- Closes each long side of a vibrating parts feeder and ties its base to its end blocks.
- Datum: one lower corner; x along the feeder, z up, mm.
- Base plate: 12 thick, its edge flush with the end blocks' sides, over the whole length. Its underside, z 0, is bolted down on a bench.
- End blocks: x 0 to 12 and x 264 to 284, from the base up to z 86. Both are solid for 11 mm behind the face.
- The base and blocks will be tapped M3 wherever this part wants it.
- Overhead a tray frame vibrates; at its lowest it comes down to z 86.2.
- Outward room: 4. Nothing may catch a sleeve.
- No load but handling. Two per feeder, 2,000 a year; one part number if possible.

One part number for both sides means that the plate must fit when it is turned end for end with the same face outwards. So the hole pattern is symmetric about the middle of its length. Two screws go into each end block, 6 mm in from the plate's end, and three into the base: one in the middle and one 112 mm to either side.

The plate is 284 × 85 mm and runs from z 0.5 to z 85.5, which leaves 0.7 mm under the tray frame at its lowest and 0.5 mm over the bench. A plate as high as the end blocks, from z 0 to z 86, would leave 0.2 mm and nothing. That is too little. The countersunk screws centre the plate, so it can't be shifted to fit, and 0.1 mm each in the cut edge, the countersinks and the tapped holes add up to 0.3 mm: the frame could strike such a plate, and the feeder could stand on its sides instead of its base. With the edges set back, at least 0.4 mm remains under the frame and 0.2 mm over the bench. The lower countersinks keep 1.1 mm to the plate's edge.

It is 5052 sheet, laser-cut and anodised black; there is nothing to bend. All seven M3 screws are countersunk, so nothing stands proud. Their cones are 1.7 mm deep. At 2.5 mm thickness 0.8 mm of straight hole remains under them, where 2 mm sheet would leave a thin edge.

CAD program (FreeCAD, mm):

```python
"""Feeder side. The pattern of its holes is the same from both ends, so one piece serves both sides.

The brief's x 0 is x = -134 here; z is the same, and the outer face looks toward -y."""

import FreeCAD as App
import Part
from FreeCAD import Vector

LEFT = Vector(0, 1, 0)
CLEARANCE = {3: 3.4, 4: 4.5, 5: 5.5, 6: 6.6, 8: 9.0}


def grid(xs, ys):
    return [(x, y) for x in xs for y in ys]


def both(size, middle=0.0):
    return middle - size, middle + size


def at_y(y, places):
    return [Vector(x, y, z) for x, z in places]


FEEDER_END = 150
FEEDER_HALF = 85.5
BODY_START = -134
SIDE_THICK = 2.5
BODY_TOP = 86
EDGE_BACK = 0.5  # the plate ends so far below the end blocks' top and above the bench
SIDE_MIDDLE = (BODY_START + FEEDER_END) / 2
SIDE_SCREWS_LOW = grid(both(112, SIDE_MIDDLE), (5,)) + [(SIDE_MIDDLE, 5)]
PLUG_SIDE_X, CLAMP_SIDE_X = -128, 144
SIDE_SCREW_Z = (24.5, 73)
SIDE_SCREWS = SIDE_SCREWS_LOW + grid((PLUG_SIDE_X, CLAMP_SIDE_X), SIDE_SCREW_Z)


def countersunk(points, out, size, depth):
    """Countersunk holes whose mouths look the way `out`."""
    head = 2.24 * size  # ISO 10642
    sink = (head - CLEARANCE[size]) / 2
    into = out * -1
    tools = []
    for p in points:
        tools.append(Part.makeCone(head / 2, CLEARANCE[size] / 2, sink, p, into))
        tools.append(Part.makeCylinder(CLEARANCE[size] / 2, depth - sink, p + into * sink, into))
    return tools


part = Part.makeBox(
    FEEDER_END - BODY_START,
    SIDE_THICK,
    BODY_TOP - 2 * EDGE_BACK,
    Vector(BODY_START, -FEEDER_HALF, EDGE_BACK),
)
corners = [e for e in part.Edges if abs(e.Length - SIDE_THICK) < 1e-6]
part = part.makeFillet(1, corners)
part = part.cut(countersunk(at_y(-FEEDER_HALF, SIDE_SCREWS), LEFT * -1, 3, SIDE_THICK))

result = part.removeSplitter()
Part.show(result)
```
